In each cabinet of an air shower, this partition seats the HEPA filter and separates the fan's duct from the clean plenum. All air must pass through the filter. Datum: the seat's centre, on the face toward the chamber.
- Filter: 610 wide × 457 high × 90, 3.3 kg, rim 20 mm. Its gasket is squeezed from 6 to 4 mm by four M6 screws at ±295 across, ±240 up.
- Four guides round the filter, 400 mm long, are fixed to the seat's face; the lowest carries it.
- The duct's floor lies 320 mm below. The cabinet's side wall is 133.8 mm behind, its end walls 997.6 mm apart.
- A seam flange, 2.4 mm thick, stands 18.8 mm in from the side wall at mid-width. Its folds and the corners of the cabinet's shell have an inside radius of 3 mm.
- Above the filter the plenum needs the cabinet's full depth.
- Joints can be reached only from the chamber side.
- Pressure difference: up to 320 Pa.
- Filtered air, isopropanol.
- 600 a year.

A leak past the seat would spoil the filter's rating, so seat and duct roof are one folded sheet with no joint between them. It is stainless 304, 1.52 mm thick. That is twice as stiff in bending as 1.21 mm, since (1.52 / 1.21)³ = 2, and helps keep the seat flat under the gasket.

The window is 570 × 417 mm and leaves a 20 mm seat behind the filter's rim. Four 8.7 mm holes take pressed-in M6 nuts for the clamping screws.

The sheet rises 580 mm from the duct's floor, then turns back to the side wall just above the filter. Everything higher is plenum. A 20 mm foot points to the chamber and a 20 mm flange turns up at the side wall, so both can be welded and sealed from the open side.

It is 0.3 mm short at each end to slide in. Notches clear the seam flange and the shell's corner bends, and sealant closes them.

The part in CadQuery (millimetres):

```python
"""Filter wall."""

import cadquery as cq

SKIN = 1.21
STIFF = 1.52
CLINCH_HOLE = {3: 4.2, 4: 5.4, 5: 6.4, 6: 8.7}
FIT_PLAY = 0.3  # at each end of a folded piece that slides between others; its flanges are clamped up for welding
DEPTH = 1000
CABINET = 300
FACE_Y = DEPTH / 2
POST_R = 3
LOW_SEAM = 600
MID_RAIL = 60
DECK_LEG = 20
SEAM_LEG = 20
SEAM_PLAY = 0.5
FAN_DECK_Z = LOW_SEAM - MID_RAIL / 2
HEPA, HEPA_RIM = (610, 457, 90), 20  # EN 1822 H13
HEPA_Z = 890
HEPA_SEAT_X = 165
DUCT_TOP = 1150
CLAMP_Y, CLAMP_REACH = HEPA[0] / 2 - HEPA_RIM / 2, 240

POST_RELIEF = POST_R + SKIN + 0.3
CLAMP_NUTS = [(i * CLAMP_Y, j * CLAMP_REACH) for i in (-1, 1) for j in (-1, 1)]


def side_wall_reliefs(outside, z):
    """Clears the shell's two outer bends and the flanges of its seam; outside is the x of the side wall's outer face."""
    plane = cq.Workplane("XY", origin=(outside, 0, z[0]))
    seam = plane.rect(2 * (SEAM_LEG + SEAM_PLAY), 2 * POST_RELIEF).extrude(z[1] - z[0])
    bends = (
        plane.pushPoints([(0, -FACE_Y), (0, FACE_Y)])
        .rect(2 * POST_RELIEF, 2 * POST_RELIEF)
        .extrude(z[1] - z[0])
    )
    return seam.union(bends)


def make_filter_wall():
    """The filter's seat (x = 0) and the roof of the fan's duct."""
    foot, top = FAN_DECK_Z - HEPA_Z, DUCT_TOP - HEPA_Z
    back, length = CABINET - SKIN - HEPA_SEAT_X, DEPTH - 2 * (SKIN + FIT_PLAY)
    inner, outer = STIFF, 2 * STIFF  # bend radii

    wall = (
        cq.Workplane("XZ")
        .moveTo(-DECK_LEG, foot)
        .lineTo(STIFF - outer, foot)
        .tangentArcPoint((outer, outer))
        .lineTo(STIFF, top - inner)
        .tangentArcPoint((inner, inner))
        .lineTo(back - outer, top)
        .tangentArcPoint((outer, outer))
        .lineTo(back, top + DECK_LEG)
        .lineTo(back - STIFF, top + DECK_LEG)
        .lineTo(back - STIFF, top + STIFF + inner)
        .tangentArcPoint((-inner, -inner))
        .lineTo(outer, top + STIFF)
        .tangentArcPoint((-outer, -outer))
        .lineTo(0, foot + STIFF + inner)
        .tangentArcPoint((-inner, -inner))
        .lineTo(-DECK_LEG, foot + STIFF)
        .close()
        .extrude(length / 2, both=True)
    )
    wall = wall.cut(side_wall_reliefs(back + SKIN, (top, top + DECK_LEG)))

    window = cq.Workplane("YZ").rect(HEPA[0] - 2 * HEPA_RIM, HEPA[1] - 2 * HEPA_RIM).extrude(STIFF)
    nuts = cq.Workplane("YZ").pushPoints(CLAMP_NUTS).circle(CLINCH_HOLE[6] / 2).extrude(STIFF)
    return wall.cut(window).cut(nuts)


result = make_filter_wall()
```
